Design the fitting that joins a drone's left rear leg to its thin-skinned body. Coordinates: x aft, y right from the centreline, z up from the ground.

- The leg's axis starts at y 0, z 206 and slopes 34° down to the left. The hollow leg begins 68 mm along it, there about 160 mm in chord (x 198 to 360) and 18 mm thick, with a 1.2 mm wall. Its first 30 mm are free inside.
- M4 threads in a yoke inside the body open sideways at z 220 (x 240, y -47 and x 305, y -35), and downward at y -11 (x 240, z 180 and x 305, z 184).
- The body's skin, 1 mm thick, lies between. Its half width, the height of that widest line and the height of the keel are 65, z 295 and z 175 at x 200; 49, z 306 and z 178 at x 290; 42, z 311 and z 182 at x 335; 38, z 313 and z 195 at x 357. From keel to widest line these sections are superellipses of power 2.7, 2.5, 2.3 and 2.2. A mirrored fitting meets this one at y 0.
- The foot, at y -303, carries 29 N standing and 130 N upward in a hard landing.
- The leg must be replaceable in the field.
- 120 a year.

The landing load acts about 250 mm outside the body, so the root is mostly a bending joint. I spread its four screws round the corner of the body: two enter from the side and two from below, 10 mm from seat to thread.

A cuff about 3.4 mm thick wraps the skin from x 222 to 320 and shares the load between the screws. At each pair, a 6 mm gusset runs from the bosses to the leg. It continues inside the hollow stub as a 2.5 mm web, so the thin walls don't fold where the gusset ends.

The stub's wall is 2.75 mm. Beyond it a 30 mm spigot, 1.2 mm in wall, enters the leg with 0.35 mm of play a side, and its open end lets the powder out. Sintered sizes can be out by about 0.3 mm, so spigot and leg together can take up 0.6 mm across. A plain glue gap of 0.1 mm a side gives only 0.2 mm, and the spigot could jam; this one gives 0.7 mm, so it slides in as printed. The gap can then reach 0.65 mm a side, so it takes thickened epoxy, with the leg held central and against the stub's shoulder until that sets. The piece stops 0.5 mm short of the centreline to clear its partner.

Sintered PA12 makes these shapes in one piece. I estimate 36 MPa in the hard landing, against 48 of strength; a drop test must confirm it.

The model, in CadQuery:

```python
"""Leg root left."""

import math
import cadquery as cq

SIDES = (-1, 1)  # left, right
GLUE = 0.1  # bond line
POD = [(-622, 3, 212, 218, 215, 2, 2, 0), (-620, 8, 208, 224, 215, 2.2, 2, 0), (-613, 17, 202, 235, 216, 2.7, 2.1, 0.03), (-598, 29, 194, 250, 218, 3.6, 2.2, 0.06),
       (-560, 48, 183, 277, 223, 4.8, 2.4, 0.1), (-510, 63, 176, 306, 231, 5.4, 2.6, 0.13), (-457, 73, 172, 332, 239, 5.4, 2.7, 0.16), (-400, 80, 170, 355, 247, 5, 2.8, 0.19),
       (-360, 83, 170, 364, 252, 4.4, 2.8, 0.19), (-300, 86, 170, 367, 255, 3.7, 2.8, 0.17), (-220, 87, 170, 373, 258, 3.3, 2.8, 0.14), (-140, 87, 171, 388, 262, 3, 2.8, 0.14),
       (-50, 86, 172, 402, 268, 2.9, 2.8, 0.14), (20, 84, 173, 400, 274, 2.9, 2.8, 0.13), (110, 77, 174, 383, 284, 2.9, 2.8, 0.1), (200, 65, 175, 370, 295, 2.9, 2.7, 0.08),
       (290, 49, 178, 358, 306, 2.7, 2.5, 0.04), (335, 42, 182, 352, 311, 2.5, 2.3, 0), (357, 38, 195, 349, 313, 2.4, 2.2, 0), (368, 36, 236, 347, 313, 2.3, 2.1, 0),
       (378, 33, 266, 345, 313, 2.1, 2, 0), (390, 30, 283, 343, 313, 2, 2, 0)]
POD_DRAFT = math.tan(math.radians(1.5))  # at crown and keel
LEG_WALL = 1.2
REAR_LEG_Z, REAR_LEG_SLOPE = 206, 34
REAR_LEG = [(15, 178, 356, 20), (100, 211, 363, 17), (240, 265, 374, 12), (350, 308, 381, 9), (360, 313, 381, 8), (365, 320, 379, 5)]
LEG_JOINT, LEG_SPIGOT, LEG_PLAY = 68, 30, 0.35  # where the blade meets its root; the spigot's play a side takes the scatter of two sintered pieces
CUFF_BOX, REAR_CUFF = (222, 320, 229), 3.5  # from, to, top; thickness
LEG_SCREWS = [(240, 57, 170), (305, 45, 174)]  # x, and the seats of the upper and the lower screw
LEG_UPPER_Z, LEG_LOWER_Y, LEG_GRIP, LEG_BOSS = 220, 11, 10, 9
GUSSET, GUSSET_TIP, ROOT_WEB = 6, 6, 2.5  # a gusset ties each pair of bosses to the leg, and goes on inside it as a web


def block(x0, x1, y0, y1, z0, z1):
    return cq.Workplane("XY", origin=(x0, y0, z0)).box(x1 - x0, y1 - y0, z1 - z0, centered=False)


def rod(d, length, seat, way):
    """A round boss or hole from its seat."""
    return cq.Solid.makeCylinder(d / 2, length, cq.Vector(seat), cq.Vector(way))


def fair(rows, count):
    """Rows at even steps, on curves that pass through the given ones and never overshoot them."""
    steps = [math.hypot(b[0] - a[0], max(abs(v - u) for u, v in zip(a[1:4], b[1:4]))) ** 0.7 for a, b in zip(rows, rows[1:])]
    rates = [[(v - u) / h for u, v in zip(a, b)] for a, b, h in zip(rows, rows[1:], steps)]
    slopes = [rates[0], *([2 * p * q / (p + q) if p * q > 0 else 0 for p, q in zip(a, b)] for a, b in zip(rates, rates[1:])), rates[-1]]
    out = []
    for i in range(count):
        s, k = i * sum(steps) / (count - 1), 0
        while k < len(steps) - 1 and s > steps[k]:
            s, k = s - steps[k], k + 1
        t, h = s / steps[k], steps[k]
        out.append([(1 + 2 * t) * (1 - t) ** 2 * a + t * (1 - t) ** 2 * h * p + t * t * (3 - 2 * t) * b + t * t * (t - 1) * h * q for a, b, p, q in zip(rows[k], rows[k + 1], slopes[k], slopes[k + 1])])
    return out


def count_up_to(values, limit):
    return sum(v <= limit for v in values)


def pod_side(x, half, low, high, mid, above, below, lean, count=8):
    """Points up the right side of one fuselage section, from keel to crown."""
    quarters = []
    for reach, power, slant in ((low - mid, below, 0), (high - mid, above, lean)):
        fine = []
        for k in range(201):
            t = k * math.pi / 400
            r = (abs(math.cos(t)) ** power + math.sin(t) ** power) ** (1 / power)
            c, s = math.cos(t) / r, math.sin(t) / r
            y = half * c * (1 - slant * s * s)
            fine.append(cq.Vector(x, y, mid + (reach - math.copysign(POD_DRAFT * y, reach)) * s))
        run = [0]
        for a, b in zip(fine, fine[1:]):
            run.append(run[-1] + (b - a).Length)
        points = [fine[0]]
        for k in range(1, count):
            s = run[-1] * k / count
            i = count_up_to(run, s) - 1
            points.append(fine[i] + (fine[i + 1] - fine[i]) * ((s - run[i]) / (run[i + 1] - run[i])))
        quarters.append([*points, cq.Vector(x, 0, mid + reach)])
    return quarters[0][:0:-1] + quarters[1]


def pod_net():
    """The right side of the fuselage as a net of points, each with its outward normal."""
    net = [pod_side(*row) for row in fair(POD, 49)]
    flip = lambda p: cq.Vector(p.x, -p.y, p.z)
    out = []
    for i, row in enumerate(net):
        ring = [flip(row[1]), *row, flip(row[-2])]
        before, after = net[max(i - 1, 0)], net[min(i + 1, len(net) - 1)]
        out.append([(p, (ring[j + 2] - ring[j]).cross(after[j] - before[j]).normalized()) for j, p in enumerate(row)])
    return out


def pod(net, depth, x0, x1):
    """The fuselage's body between x0 and x1 and a little beyond, depth under its skin."""
    wires = []
    places = [row[0][0].x for row in net]
    rows = net[max(count_up_to(places, x0) - 2, 0):count_up_to(places, x1) + 2]
    for i, row in enumerate(rows):
        side = pod_arc(row, depth, i in (0, len(rows) - 1))
        wires.append(cq.Wire.assembleEdges([side, side.mirror("XZ")]))
    return cq.Solid.makeLoft(wires)


def pod_arc(row, depth, flat):
    """The right side of a section, from keel to crown; a flat one stays in its plane."""
    side = [p - (cq.Vector(0, n.y, n.z) * (1 / max(1 - n.x ** 2, 0.3)) if flat else n) * depth for p, n in row]
    side[0], side[-1] = (cq.Vector(q.x, 0, q.z) for q in (side[0], side[-1]))
    ways = [cq.Vector(0, 1, POD_DRAFT) * (side[1] - side[0]).Length, cq.Vector(0, -1, POD_DRAFT) * (side[-1] - side[-2]).Length]
    return cq.Edge.makeSpline(side, tangents=ways, parameters=list(range(len(side))), scale=False)


def fin(rows, depth=0.0):
    """A streamlined leg that hangs down from z = 0."""
    shape = [(0, 0), (0.02, 0.39), (0.1, 0.78), (0.3, 1), (0.55, 0.86), (0.8, 0.5), (1, 0.12)]
    wires = []
    for s, lead, trail, thick in fair(rows, 18):
        lead, trail, half = lead + 1.5 * depth, trail - 8 * depth, thick / 2 - depth
        side = [(lead + u * (trail - lead), h * half, -s) for u, h in shape]
        points = [cq.Vector(*p) for p in side[:0:-1] + [(x, -y, z) for x, y, z in side]]
        skin = cq.Edge.makeSpline(points, parameters=list(range(len(points))))
        wires.append(cq.Wire.assembleEdges([skin, cq.Edge.makeLine(points[-1], points[0])]))
    return cq.Workplane(obj=cq.Solid.makeLoft(wires))


def leg_core(depth, start, end):
    """A length of the rear leg's body, depth under its skin."""
    rows = [(s - 1, *rest) for s, *rest in REAR_LEG[:4]]
    return fin(rows, depth).intersect(block(0, 500, -20, 20, -end, -start))


def make_leg_root_right():
    x0, x1, top = CUFF_BOX
    net = pod_net()
    splay = cq.Location((0, 0, REAR_LEG_Z), (1, 0, 0), 90 - REAR_LEG_SLOPE)
    tips = [(splay * cq.Location((0, way * GUSSET_TIP, 2 - LEG_JOINT))).toTuple()[0][1:] for way in SIDES]

    stub = (
        fin(REAR_LEG)
        .intersect(block(0, 500, -20, 20, -LEG_JOINT, 0))
        .union(leg_core(LEG_WALL + LEG_PLAY, LEG_JOINT - 2, LEG_JOINT + LEG_SPIGOT))
    )

    hollow = leg_core(2 * LEG_WALL + LEG_PLAY, 0, LEG_JOINT + LEG_SPIGOT + 1)
    for x, *_ in LEG_SCREWS:
        hollow = hollow.cut(block(x - ROOT_WEB / 2, x + ROOT_WEB / 2, -20, 20, -200, 0))

    root = (
        block(x0, x1, 0.5, 90, 150, top)
        .edges("|Y")
        .fillet(8)
        .intersect(pod(net, -REAR_CUFF, x0, x1))
        .union(stub.val().moved(splay))
    )
    for x, upper, lower in LEG_SCREWS:
        outline = [(LEG_LOWER_Y, lower), (LEG_LOWER_Y + LEG_BOSS / 2, lower), *tips, (upper, LEG_UPPER_Z - LEG_BOSS / 2), (upper, LEG_UPPER_Z), (LEG_LOWER_Y, LEG_UPPER_Z)]
        root = root.union(cq.Workplane("YZ", origin=(x, 0, 0)).polyline(outline).close().extrude(GUSSET / 2, both=True))

    # Seat and inward direction of the four screws
    screws = [((x, seat, LEG_UPPER_Z), (0, -1, 0)) for x, seat, _ in LEG_SCREWS] + [((x, LEG_LOWER_Y, seat), (0, 0, 1)) for x, _, seat in LEG_SCREWS]
    for seat, way in screws:
        root = root.union(rod(LEG_BOSS, LEG_GRIP, seat, way)).cut(rod(4.5, LEG_GRIP + 2, seat, way))

    return (
        root.cut(pod(net, -GLUE, REAR_LEG[0][1], REAR_LEG[1][2] + 5))
        .cut(hollow.val().moved(splay))
        .cut(block(0, 500, -30, 0.5, 0, 300))
    )


result = make_leg_root_right().mirror("XZ")
```
